- Hollow drive shaft in a robot's forearm, from a belt pulley at the rear to a wrist reducer at the front.
- Datum: the inner step of the reducer's hollow input; distances run rearward, mm.
- Reducer input: bore 45 from 0 to 31, keyway 6 wide and 1.6 deep.
- Ball bearing 45 × 68 × 12, from 587 to 599, in a wall with an opening of 60.
- Pulley: bore 45, from 599 to 619, same keyway. It must not slide off rearward.
- A second shaft, 30 across, runs inside at its own speed. Its bearing, 25 × 37 × 7, sits in this part from 616 to 623.
- The way to the reducer is 70 across.
- Up to 4,330 rpm and 10 N m at peak.
- 1,000 a year.

Torque is small: 10 N m stresses the 45 × 34 mm section by less than 1 MPa. Speed and the neighbours' bores set the sizes.

The shaft is drawn C45 tube, 622 mm long, turned only at its ends and blackened. Between them it is 48 mm outside and 34 mm inside. This leaves 2 mm all round the inner shaft, and the first whirling speed is near 21,000 rpm.

Both ends step down to 45 mm. The rear shoulder locates the ball bearing on a seat 0.005 mm over size, while the seats for the reducer and pulley are 0.04 mm under and slide on. A circlip groove 4 mm from the end keeps the pulley on. Inside that end a 7 mm deep seat takes the inner shaft's bearing.

The keys are a low 6 × 4 form. Their seats are only 2.5 mm deep, which leaves 3 mm of the 5.5 mm wall, and 1.5 mm where the rear one's tip reaches 1 mm over the inner bearing's seat.

CAD program (CadQuery, mm):

```python
"""Roll tube. z runs rearward from its front end, which lies 1 mm behind the step that is the brief's datum."""

import cadquery as cq

LEAD_IN = 0.5  # chamfer of bores, spigots and shaft ends
SLIP = 0.04  # play of a spigot in its H7 seat
BEARING_FIT, SEAT_FIT = 0.005, 0.004  # k5 shafts and K7 housings: they take 0.007 of the 0.011 to 0.025 of play that a small C3 bearing has
KEY_WIDTH, KEY_LENGTH, KEY_IN_SHAFT = 6, 16, 2.5  # low form, and smaller than a solid shaft's, to spare the tubes' walls; 30 MPa at peak torque
CIRCLIP_GROOVE, CIRCLIP_WIDTH = 42.5, 1.85  # DIN 471, for a 45 mm shaft
TUBE_SEAT = 37 - SEAT_FIT  # of the bearing
ROLL_TUBE_Y = (-438, 184)
ROLL_TUBE_L = ROLL_TUBE_Y[1] - ROLL_TUBE_Y[0]
TUBE_CLIP = 4  # from a tube's rear end to its pulley

# Radii of the turned profile
SPIGOT_R, BEARING_R, BODY_R = (45 - SLIP) / 2, (45 + BEARING_FIT) / 2, 48 / 2
SEAT_R, BORE_R = TUBE_SEAT / 2, 34 / 2

# Chamfers of the low shoulders: 0.3 of the step
FRONT_EASE = 0.3 * (BODY_R - SPIGOT_R)
REAR_EASE = 0.3 * (BODY_R - BEARING_R)
SEAT_EASE = 0.3 * (SEAT_R - BORE_R)

ROLL_TUBE = [
    (BORE_R + LEAD_IN, 0),
    (SPIGOT_R - LEAD_IN, 0),
    (SPIGOT_R, LEAD_IN),
    (SPIGOT_R, 34),
    (BODY_R - FRONT_EASE, 34),
    (BODY_R, 34 + FRONT_EASE),
    (BODY_R, ROLL_TUBE_L - 36 - REAR_EASE),
    (BODY_R - REAR_EASE, ROLL_TUBE_L - 36),
    (BEARING_R, ROLL_TUBE_L - 36),
    (BEARING_R, ROLL_TUBE_L - 25),
    (SPIGOT_R, ROLL_TUBE_L - 24),
    (SPIGOT_R, ROLL_TUBE_L - LEAD_IN),
    (SPIGOT_R - LEAD_IN, ROLL_TUBE_L),
    (SEAT_R + LEAD_IN, ROLL_TUBE_L),
    (SEAT_R, ROLL_TUBE_L - LEAD_IN),
    (SEAT_R, ROLL_TUBE_L - 7),
    (BORE_R + SEAT_EASE, ROLL_TUBE_L - 7),
    (BORE_R, ROLL_TUBE_L - 7 - SEAT_EASE),
    (BORE_R, LEAD_IN),
]

shaft = cq.Workplane("XZ").polyline(ROLL_TUBE).close().revolve(360, (0, 0, 0), (0, 1, 0))

# DIN 6885 seats on the +x side of the shaft
keyseats = (
    cq.Workplane("YZ", origin=(45 / 2 - KEY_IN_SHAFT, 0, 0))
    .pushPoints([(0, 15), (0, ROLL_TUBE_L - 14)])
    .slot2D(KEY_LENGTH, KEY_WIDTH, 90)
    .extrude(10)
)

clip_groove = (
    cq.Workplane("XY", origin=(0, 0, ROLL_TUBE_L - TUBE_CLIP))
    .circle((45 + 1) / 2)
    .circle(CIRCLIP_GROOVE / 2)
    .extrude(CIRCLIP_WIDTH)
)

result = shaft.cut(keyseats).cut(clip_groove)
```
